We need a bed that holds four flight batteries side by side on top of a camera drone, each released by hand. 50 a year.

Datum: centre of the deck's top face, x across, y aft.
- Each battery rides on a sled 45 wide, 138 long and 4.5 thick, centred at x = ±23.1 and ±69.3. It slides in from the front.
- Under each sled is a dovetail groove, 14.6 wide at the mouth, 19.6 at the roof and 3.3 deep. It is open at the rear and stops 25 short of the front end.
- The deck has 3.2 holes at (±101, ±30), reached from below, and openings 15.4 x 29 centred at y = -62 under each sled.
- Two screw heads, 7.6 across and 2.2 high, stand at (±67.5, 39).
- Cables rise behind y = 76.

Battery and sled weigh 0.7 kg and press with 14 N at full thrust. Outdoor use, 0 to 40 °C.

Four rails, four latches and a stop in one piece would need a costly mould, so at 50 a year I print it in PA12 powder.

- **Rails:** 14 mm wide at the foot, 18.5 at the top and 3 high, so a sled can't lift more than 0.4 mm. The front 12 mm tapers to half width to find the groove. 3 mm up, the groove is only 19.15 mm wide. A 19 mm top would have 0.07 mm a side there, less than powder printing can hold, and the sleds would bind. 18.5 mm leaves 0.3 mm a side and still can't pass the 14.6 mm mouth.
- **Latches:** a 13 mm wide tongue is cut free in the 2.5 mm floor before each rail. Its 1.6 mm barb dips into the deck's opening. Over 23.4 mm of length that strains the root about 1.1%, which PA12 bears. The tongue runs on to y = -75 as a finger tab.
- **Stop:** a low rear wall leaves each sled 0.8 mm of play in length.
- **Sides:** trussed cheeks 36 mm high steady the outer packs. Gusseted ears take thread-forming screws in 2.3 mm pilot holes.
- **Floor:** six windows save weight, and two 9 mm holes clear the screw heads.

The model, in build123d:

```python
"""Pack tray."""

import math
from build123d import *

ADD = Mode.ADD
CUT = Mode.SUBTRACT
UP = (0, 0, 1)
SIDES = (1, -1)


def polar(radius, angle):
    return radius * math.cos(math.radians(angle)), radius * math.sin(math.radians(angle))


def spun(points, angle):
    c, s = polar(1, angle)
    return [(x * c - y * s, x * s + y * c, *rest) for x, y, *rest in points]


def around(points, count, start=0):
    return [p for k in range(count) for p in spun(points, start + 360 * k / count)]


def corners(x, y):
    return [(x, y), (-x, y), (-x, -y), (x, -y)]


def both_sides(half):
    """An outline from its half on the +x side."""
    return half + [(-x, *rest) for x, *rest in reversed(half)]


TAPPING_PILOT = 2.3
TIES = around([(78, 0)], 3, 30)
PACK_PITCH = 46.2
PACK_X = [(k - 1.5) * PACK_PITCH for k in range(4)]
TRAY_HALF, TRAY_FLOOR, TRAY_WALL, TRAY_SCREWS = 95, 2.5, 2.5, corners(101, 30)
PACK_RAIL, RAIL_NOSE, RAIL_TAPER = both_sides([(7, 0), (9.25, 3)]), -42, 12  # 0.3 a side within the groove's sloping flanks
SLED_T = 4.5
SLED_HALF = 69
TONGUE_HALF, TONGUE_Y, TONGUE_GAP, BARB = 6.5, (-75, -46), 1.2, 1.6


def outline(points):
    """A polygon; a third number rounds that corner."""
    with BuildSketch(mode=Mode.PRIVATE) as shape:
        area = sum(a[0] * b[1] - a[1] * b[0] for a, b in zip(points, points[1:] + points[:1]))
        Polygon(*[p[:2] for p in (points if area > 0 else points[::-1])], align=None)
        for x, y, *radius in points:
            if radius:
                fillet(shape.vertices().sort_by_distance((x, y, 0))[0], radius[0])
    return shape.sketch


def slab(sketch, start, end, mode=ADD, plane=Plane.XY):
    extrude(plane.offset(start) * sketch, end - start, dir=plane.z_dir, mode=mode)


def block(x, y, z, radius=0, mode=ADD):
    """A box between pairs of limits, its upright edges rounded."""
    rounding = (radius,) if radius else ()
    slab(outline([(x[i], y[j], *rounding) for i, j in ((0, 0), (1, 0), (1, 1), (0, 1))]), min(z), max(z), mode)


def span(half, middle=0):
    return middle - half, middle + half


def boss(d, at, way, length, mode=ADD):
    with Locations(Plane(at, z_dir=way)):
        Cylinder(d / 2, length, align=(Align.CENTER, Align.CENTER, Align.MIN), mode=mode)


end, inner = SLED_HALF + 0.4, TRAY_HALF - TRAY_WALL
with BuildPart() as piece:
    block(span(TRAY_HALF), span(end + 3), (0, TRAY_FLOOR), 3)
    block(span(inner - 1), (end, end + TRAY_WALL), (0, TRAY_FLOOR + SLED_T - 0.5))
    for x in PACK_X:
        slab(Pos(x, TRAY_FLOOR) * outline(PACK_RAIL), -end, -RAIL_NOSE - RAIL_TAPER, plane=Plane.XZ)
        nose = [(u / 2, z * 0.7) for u, z in PACK_RAIL]
        loft([Plane.XZ.offset(-y) * Pos(x, TRAY_FLOOR) * outline(rail) for y, rail in ((RAIL_NOSE, nose), (RAIL_NOSE + RAIL_TAPER, PACK_RAIL))])
        # A tongue with a barb springs up in front of each pack.
        for s in SIDES:
            block((x + s * TONGUE_HALF, x + s * (TONGUE_HALF + TONGUE_GAP)), TONGUE_Y, (0, TRAY_FLOOR), mode=CUT)
        slab(outline([(TONGUE_Y[0], 0), (-end, 0), (-end, TRAY_FLOOR + BARB), (-end - 0.8, TRAY_FLOOR + BARB), (TONGUE_Y[0], TRAY_FLOOR)]), *span(TONGUE_HALF, x), plane=Plane.YZ)
    with BuildSketch():
        with GridLocations(PACK_PITCH, 62, 3, 2):
            RectangleRounded(20, 52, 5)
    extrude(amount=TRAY_FLOOR, mode=CUT)
    for x, y in TIES[:2]:
        boss(9, (x, y, 0), UP, TRAY_FLOOR, CUT)
    for s in SIDES:  # trussed cheeks
        cheek = sorted((s * inner, s * TRAY_HALF))
        slab(outline([(-58, 0), (58, 0), (34, 36, 5), (-34, 36, 5)]), *cheek, plane=Plane.YZ)
        for window in ([(-24, 7, 2), (24, 7, 2), (0, 30, 2)], [(-8, 31, 1), (-26, 31, 1), (-26, 13, 1)], [(8, 31, 1), (26, 31, 1), (26, 13, 1)]):
            slab(outline(window), *cheek, CUT, Plane.YZ)
    for x, y in TRAY_SCREWS:
        s = math.copysign(1, x)
        slab(outline([(s * inner, 0), (x + s * 4, 0), (x + s * 4, 10), (s * TRAY_HALF, 30), (s * inner, 30)]), *span(3.5, -y), plane=Plane.XZ)
        boss(TAPPING_PILOT, (x, y, 0), UP, 8, CUT)

result = piece.part
```
